Design the sample block of a 96-well thermal cycler, 3,000 a year. It takes 0.2 ml tubes, 12 x 8 at 9 mm pitch: 17° cones, 5.6 mm at the mouth, 10 mm deep.

It must average 3.5 °C/s heating from 576 W, work from 4 to 95 °C and keep all wells within 0.5 °C.

Datum is the centre of its underside. Below lie six Peltier elements, 34 x 34 mm at 36 x 35 mm pitch, three by two. Each needs its own film thermistor against the block, 2 mm wide and 0.6 mm thick, with leads leaving at the front or rear. The well mouths lie at z 13.5.

A retainer frame presses down with 3,680 N through a lip whose underside is at z 3.5 and whose opening is 107 x 71 mm. Below the lip its recess measures 111.4 x 75.4 mm, corners R6.2, and a 1.5 mm O-ring must seal against that wall. The lid adds up to 260 N on the tubes. Spills, ethanol and condensation reach the block.

Ramp rate is power over heat capacity: 576 W at 3.5 °C/s allows 165 J/K before losses. A block with only its wells would hold about 218 J/K, so metal has to go.

Between the wells stand 76 upright 6 mm holes, stopping 2 mm above the underside so that heat can still spread. Cross passages of 4.5 mm run through them at z 6. Walls of about 0.55 mm remain round the wells. Some 54 cm³ is left, 145 g or 130 J/K, which gives 4.4 °C/s before losses.

6061 aluminium conducts well and mills cleanly; anodising protects it. The lengthwise passages are drilled from both ends and stop 9 mm from the middle, 44 mm deep, just under ten diameters.

The body is 106 x 70 mm, like the field of elements. A 3.5 mm flange, 111 x 75 mm, goes under the retainer's lip. The groove in its edge is 1 mm deep and leaves the O-ring 1.2 mm, a 20% squeeze. Six slots underneath, 3 mm wide and 0.8 mm deep, take the thermistors clear of the elements.

CAD program (build123d, mm):

```python
"""Block."""

from functools import cache
from math import radians, tan
from build123d import *

ADD = Mode.ADD
CUT = Mode.SUBTRACT
SIDES, FAR = (1, -1), 320


def slope(degrees):
    return tan(radians(degrees))


WELL_PITCH = 9
WELL_MOUTH = 5.6
WELL_DEPTH = 10
WELL_CONE = 17
PELTIER_PITCH = (36, 35)
BLOCK, FLANGE, LIGHTENING_D, BLOCK_FLOOR = (106, 70, 13.5), (111, 75, 3.5), 6, 2
PASSAGE_D, PASSAGE_Z, WELL_TIP = 4.5, 6, 3
GROOVE_W, GROOVE_DEPTH, SENSOR_SLOT = 2, 1, (18, 34.3, 3, 0.8)  # slot: from y, to y, width, depth
WELLS = [(WELL_PITCH * (i - 5.5), WELL_PITCH * (k - 3.5)) for k in range(8) for i in range(12)]
LIGHTENING = [(WELL_PITCH * i, WELL_PITCH * k) for k in range(-3, 4) for i in range(-5, 6) if i or k]


def outline(points):
    """A polygon; a third number rounds that corner."""
    with BuildSketch() as s:
        Polygon(*[p[:2] for p in points], align=None)
        for u, v, r in (p for p in points if len(p) == 3):
            fillet(s.vertices().sort_by_distance((u, v, 0))[0], r)
    return s.sketch


def across(axis, at):
    return {"X": Plane.YZ.offset(at), "Y": Plane.XZ.offset(-at), "Z": Plane.XY.offset(at)}[axis]


def prism(axis, start, end, shape, mode=ADD):
    """A sketch or list of corners, extruded along an axis."""
    face = across(axis, start) * (outline(shape) if isinstance(shape, list) else shape)
    return extrude(face, end - start, dir=getattr(Axis, axis).direction, mode=mode)


def pad(size, z0, z1, at=(0, 0), r=0, draft=0, mode=ADD, axis="Z"):
    """A rectangle with corner radius r, from z0 to z1, narrowing by its draft."""
    def ring(less):
        corner = (max(r - less, 0.3),) if r else ()
        return outline([(at[0] + i * (size[0] / 2 - less), at[1] + k * (size[1] / 2 - less), *corner)
                        for i, k in ((-1, -1), (1, -1), (1, 1), (-1, 1))])
    if not draft:
        return prism(axis, z0, z1, ring(0), mode)
    return loft([across(axis, z0) * ring(0), across(axis, z1) * ring(abs(z1 - z0) * slope(draft))], ruled=True, mode=mode)


def turned(profile, places=((0, 0),), mode=ADD, axis="Z"):
    """A profile of radii and heights, revolved at each place."""
    way = -1 if axis == "Y" else 1
    solid = revolve(Plane.XZ * outline([(r, way * z, *rest) for r, z, *rest in profile]), Axis.Z, mode=Mode.PRIVATE)
    add([across(axis, 0) * Pos(u, v) * solid for u, v in places], mode=mode)


def pins(d, z0, z1, places=((0, 0),), draft=0, mode=ADD, axis="Z"):
    turned([(0, z0), (d / 2, z0), (d / 2 - abs(z1 - z0) * slope(draft), z1), (0, z1)], places, mode, axis)


def holes(d, z0, z1, places=((0, 0),), draft=0, axis="Z"):
    pins(d, z0, z1, places, draft, CUT, axis)


@cache
def ring(bore, outside, high):
    with BuildPart() as p:
        turned([(bore / 2, 0), (outside / 2, 0), (outside / 2, high), (bore / 2, high)])
    return p.part


top, tip, cone = BLOCK[2], WELL_TIP / 2, (WELL_MOUTH - WELL_TIP) / 2 / slope(WELL_CONE / 2)
start, end, wide, deep = SENSOR_SLOT
with BuildPart() as p:
    pad(FLANGE, 0, FLANGE[2], r=6)
    pad((FAR, FAR), (FLANGE[2] - GROOVE_W) / 2, (FLANGE[2] + GROOVE_W) / 2, mode=CUT)
    pad([v - 2 * GROOVE_DEPTH for v in FLANGE], 0, FLANGE[2], r=6 - GROOVE_DEPTH)
    pad(BLOCK, FLANGE[2], top, r=3.5)
    turned([(0, top), (WELL_MOUTH / 2, top), (tip, top - cone), (tip, top - WELL_DEPTH - 0.45), (0, top - WELL_DEPTH - 1)], WELLS, CUT)
    holes(LIGHTENING_D, BLOCK_FLOOR, top, LIGHTENING)
    columns, rows = ([(u, PASSAGE_Z) for u in sorted(set(values))] for values in zip(*LIGHTENING))  # cross passages between the wells
    holes(PASSAGE_D, -FAR, FAR, columns, axis="Y")
    for s in SIDES:  # the long ones stop a pitch from the middle, at a drill's reach
        holes(PASSAGE_D, s * WELL_PITCH, s * FAR, rows, axis="X")
    with BuildSketch():
        with GridLocations(PELTIER_PITCH[0], start + end, 3, 2):
            SlotCenterToCenter(end - start, wide, rotation=90)
    extrude(amount=deep, mode=CUT)

result = p.part
```
